A dog stands on a board; under one end of that board runs this cross member. Positions are from its middle, along its length.

- It passes under the two long sides of the top's frame, whose centrelines are 235 mm either way. The frame is 500 mm wide outside, and nothing may stick out, including 3 mm end caps.
- The board lies on it and is held from below at ±90 mm by 4.2 x 19 mm tapping screws with 8 mm heads.
- A holder for a hook rail hangs beneath at -212 mm, 7 mm off the centreline toward the table's middle. Its M4 x 10 cap screw, head 7 mm, comes from above before the board is on.
- Worst load: 400 N at the middle.
- Wet hair and disinfectant around it; 2,000 needed yearly.

Short screws have to hold things above and below, so a hollow section with access holes suits better than a solid one. I use mild steel box tube, 30 x 20 x 1.5 mm, welded to the frame and powder coated.

It is 494 mm long, which leaves 3 mm for a cap at each end. 400 N over the 470 mm span gives 47 N m, or 56 MPa.

Each screw has a pair of holes. For the board, a 10 mm hole in the bottom wall lets the head and driver in, and a 4.5 mm hole in the top wall takes the screw. The 19 mm screw then bears on a single wall and reaches well into the board. For the rail holder it is reversed: 8 mm in the top, 4.5 mm in the bottom. The 8 mm hole's edge is 31 mm from the tube's end, clear of the plug.

The part in FreeCAD (millimetres):

```python
"""End bearer: n = 2 of the top's three cross bearers, counted from 0.

x starts at the tube's end that lies at -247 mm from its middle; +y points toward the table's middle, and z is up.
"""

import FreeCAD as App
import Part
from FreeCAD import Vector

BEARER = (30, 20, 1.5)
CLEAR = {4: 4.5, 6: 6.6, 8: 9}  # holes for screws
RIVET_NUT = {8: (11, 15, 16), 10: (13, 17, 20)}  # hole, flange, length
PLUG_CAP = 3
ONE_WALL = 5
TOP_W = 500
BEARER_L = TOP_W - 2 * PLUG_CAP
HEAD_BOLT_Y = 55
BOARD_SCREW_Y = 90
DRIVER_HOLE = 10
RAIL_Y = -212
RAIL_INSET = 7
KEY_HOLE = 8
SIDES = (-1, 1)


def rounded_bar(w, h, r, length):
    """Solid bar along +x from the origin, with its long edges rounded."""
    bar = Part.makeBox(length, w, h, Vector(0, -w / 2, -h / 2))
    long_edges = [e for e in bar.Edges if abs(e.tangentAt(e.FirstParameter).x) > 0.9]
    return bar.makeFillet(r, long_edges)


def sawn(section, length):
    """Box tube along +x from the origin."""
    w, h, wall = section
    outer = rounded_bar(w, h, 2 * wall, length)
    inner = rounded_bar(w - 2 * wall, h - 2 * wall, wall, length)
    return outer.cut(inner)


def drill(body, d, depth, along, point):
    """Hole in the body, from a point along a direction."""
    return body.cut(Part.makeCylinder(d / 2, depth, Vector(*point), Vector(*along)))


def bearer_holes(n):
    """Diameter, depth, direction and start of each hole in cross bearer n."""
    def hole(d, wall, x, y=0):
        return d, ONE_WALL, (0, 0, -wall), (BEARER_L / 2 + x, y, wall * BEARER[1] / 2)

    head = [hole(RIVET_NUT[8][0], -1, s * HEAD_BOLT_Y) for s in SIDES]
    board = [hole(d, wall, s * BOARD_SCREW_Y) for s in SIDES for d, wall in ((DRIVER_HOLE, -1), (CLEAR[4], 1))]
    rail = [hole(d, wall, RAIL_Y, RAIL_INSET if n == 2 else -RAIL_INSET) for d, wall in ((KEY_HOLE, 1), (CLEAR[4], -1))]
    return (head + board, head + rail, board + rail)[n]


n = 2

result = sawn(BEARER, BEARER_L)
for hole in bearer_holes(n):
    result = drill(result, *hole)

Part.show(result)
```
